A ring magnet for commutation has to sit on the end of a motor shaft that turns at 4,040 rpm. With z rearward along the shaft: its 11.4 mm tail runs from a small step at z 40.3 to z 43.5. The magnet is 14 mm in the bore, 21 mm outside and 2.5 mm long, with ten poles round its rim, and must stand from z 40.3 to 42.8. A sensor reads it from the side, so nothing may cover the rim or short its field. A board with a 22 mm hole surrounds it at z 40 to 41. A 5 mm rod comes out of the shaft's end to z 44, and a chip hangs down to about z 45. There is no load beyond the magnet's 3.6 g. Quantity: 500 a year.

The hub bridges 11.4 to 14 mm and sets the magnet's height. Aluminium carries no field, so the poles reach the sensor undisturbed.

It is bored 11.44 mm and turned 13.96 mm outside, which leaves 0.04 mm on the diameter at each joint for adhesive and a wall of 1.26 mm. Bonding is enough for a 3.6 g ring.

An 18 mm flange, 1 mm thick, stops the magnet at z 42.8. It stays 1.5 mm inside the magnet's rim, so the side the sensor reads is free. The hub ends at z 43.8, short of the chip, and its open bore lets the rod through.

Bore and magnet seat are turned in one chucking, so the poles run concentric with the shaft, and the piece is parted off the bar and tumbled.

CAD program (build123d, mm):

```python
"""Magnet hub."""

from build123d import *

LEAD = 0.3
SMALL = 0.2
BOND_GAP = 0.04
TAIL_D = 11.4
TAIL_FRONT = 40.3
SHAFT_END = 43.5
RING_MAGNET, HUB_FLANGE_D = (14, 21, 2.5), 18
HUB_SHOULDER = TAIL_FRONT + RING_MAGNET[2]
HUB_SECTION = [
    (TAIL_D + BOND_GAP, TAIL_FRONT, SMALL), (RING_MAGNET[0] - BOND_GAP, TAIL_FRONT, LEAD), (RING_MAGNET[0] - BOND_GAP, HUB_SHOULDER),
    (HUB_FLANGE_D, HUB_SHOULDER), (HUB_FLANGE_D, SHAFT_END + LEAD, SMALL), (TAIL_D + BOND_GAP, SHAFT_END + LEAD)]


def chamfered(section):
    """The corners of a half section as radius and z, a list for each, with its chamfer worked out."""
    points = [Vector(corner[0] / 2, corner[1]) for corner in section]
    out = []
    for k, (corner, here) in enumerate(zip(section, points)):
        ways = [(points[(k + step) % len(points)] - here).normalized() * corner[2] for step in (-1, 1)] if len(corner) > 2 else [Vector()]
        out.append([((here + way).X, (here + way).Y) for way in ways])
    return out


def half_section(section):
    with BuildSketch(Plane.XZ) as sketch:
        with BuildLine():
            Polyline([point for corner in chamfered(section) for point in corner], close=True)
        make_face()
    return sketch.sketch


section = HUB_SECTION

with BuildPart() as piece:
    revolve(half_section(section), Axis.Z)

result = piece.part
```
